- Ends a robot's forearm tube and plugs it into the wrist housing, so that the wrist can be taken off.
- Datum: the mouth of the housing's socket, on the common axis; heights run toward the tube.
- Socket: bore 74 H7, 13 deep, 86 outside. Its wall has twelve countersunk holes for M4, 6.5 mm below the mouth, the first at 15°. Two 5 mm dowel holes lie in its floor at radius 32, at 90° and 240°.
- Tube: aluminium, 82.55 outside, wall 3.175, ending at height 34. It is bonded, and must be held in its angle while the bond sets; its wall has a 4 mm hole for a pin at height 68, at 180°. It must be earthed through the collar, as 72 V cores run inside.
- Cables and an air hose pass through; keep 50 mm free.
- Load in an emergency stop: 145 N m of twist or 130 N m of bending.
- Visible, in dusty air. 100 a year.

A bonded tube can't come off again, so the collar carries the part of the joint that can. It is turned from 6061 hollow bar, which suits a sleeve with a spigot and wastes less than solid bar, though over half of it still goes into chips.

The spigot is 73.95 mm across and 12.5 long, so it stops 0.5 mm short of the socket's floor and the collar's shoulder seats on the mouth. Its wall is 10 mm thick. That gives the twelve radial M4 full threads, and room for two pressed dowels, which let the wrist fit one way only. The bore there is 54 mm.

The tube goes 46 mm deep into a seat of 82.95 mm, which leaves 0.2 mm all round for adhesive. In twist the bond sees 145 N m / 0.041 m over 11,950 mm², about 0.3 MPa. A 4 mm cross hole at height 68 takes a pin that sets the angle. The pin also earths the tube, since the adhesive insulates.

The outside is 94 mm, so 5.5 mm of wall surrounds the tube. Of two shallow grooves one lies over the tube and leaves 3 mm there. Black anodising finishes it. That insulates too, so the spigot must be masked, and the pin's holes in collar and tube reamed to bare metal before the pin goes in.

The model, in CadQuery:

```python
"""Wrist collar."""

import math
import cadquery as cq

REAMER_ROOM = 1.5  # a blind hole is drilled so much deeper than it is reamed
LEAD_IN = 0.6
SLIP = 0.05
TUBE_BOND = 0.4
FORE_TUBE = 82.55
FORE_WALL = 3.175

SOCKET_D, SOCKET_DEPTH = 74, 13
SCREW_M, SCREW_COUNT = 4, 12
DOWEL_CIRCLE = 64
DOWEL_D, DOWEL_L = 5, 12
DOWEL_ANGLES = (90, 240)
SPIGOT_WALL = SOCKET_D - DOWEL_CIRCLE  # of a spigot with dowels in its end

WRIST_SEAT_Z = 34
WRIST_COLLAR_D, WRIST_COLLAR_L, WRIST_GROOVES, WRIST_GROOVE = 94, 80, (24, 52), (4, 89)
TUBE_PIN = 4
WRIST_PIN_Z = 68

seat, bore = (FORE_TUBE + TUBE_BOND) / 2, FORE_TUBE / 2 - FORE_WALL
inner, plug = SOCKET_D / 2 - SPIGOT_WALL, (SOCKET_D - SLIP) / 2
outer = WRIST_COLLAR_D / 2
end_z = 0.5 - SOCKET_DEPTH

collar = (
    cq.Workplane("XZ")
    .polyline([
        (inner, end_z + LEAD_IN), (inner + LEAD_IN, end_z),
        (plug - 1, end_z), (plug, end_z + 1),
        (plug, 0),
        (outer - 3, 0), (outer, 3),
        (outer, WRIST_COLLAR_L - 2), (outer - 2, WRIST_COLLAR_L),
        (seat + LEAD_IN, WRIST_COLLAR_L), (seat, WRIST_COLLAR_L - LEAD_IN),
        (seat, WRIST_SEAT_Z), (bore, WRIST_SEAT_Z),
        (bore, 12), (inner, 3),
    ])
    .close()
    .revolve(360, (0, 0, 0), (0, 1, 0))
)

for z in WRIST_GROOVES:
    groove = (
        cq.Workplane("XY", origin=(0, 0, z))
        .circle(outer + 1)
        .circle(WRIST_GROOVE[1] / 2)
        .extrude(WRIST_GROOVE[0])
    )
    collar = collar.cut(groove)

# Radial screw holes in the spigot
screw_depth = SPIGOT_WALL + 0.5
screw_hole = (
    cq.Workplane("YZ", origin=(SOCKET_D / 2 - screw_depth, 0, -SOCKET_DEPTH / 2))
    .circle(SCREW_M / 2)
    .extrude(screw_depth)
)
for i in range(SCREW_COUNT):
    angle = 360 * (i + 0.5) / SCREW_COUNT
    collar = collar.cut(screw_hole.rotate((0, 0, 0), (0, 0, 1), angle))

# Dowel holes in the spigot's end, reamed for a press fit
dowel_d, dowel_depth = DOWEL_D - 0.02, DOWEL_L / 2
dowel_spots = [
    (DOWEL_CIRCLE / 2 * math.cos(math.radians(a)), DOWEL_CIRCLE / 2 * math.sin(math.radians(a)))
    for a in DOWEL_ANGLES
]
for d, depth in ((dowel_d, dowel_depth), (dowel_d - 0.2, dowel_depth + REAMER_ROOM)):
    dowel_holes = (
        cq.Workplane("XY", origin=(0, 0, end_z))
        .pushPoints(dowel_spots)
        .circle(d / 2)
        .extrude(depth)
    )
    collar = collar.cut(dowel_holes)

# Pin hole through the wall around the tube
pin_hole = (
    cq.Workplane("YZ", origin=(-outer, 0, WRIST_PIN_Z))
    .circle(TUBE_PIN / 2)
    .extrude((WRIST_COLLAR_D - FORE_TUBE) / 2 + 0.5)
)
collar = collar.cut(pin_hole)

result = collar
```
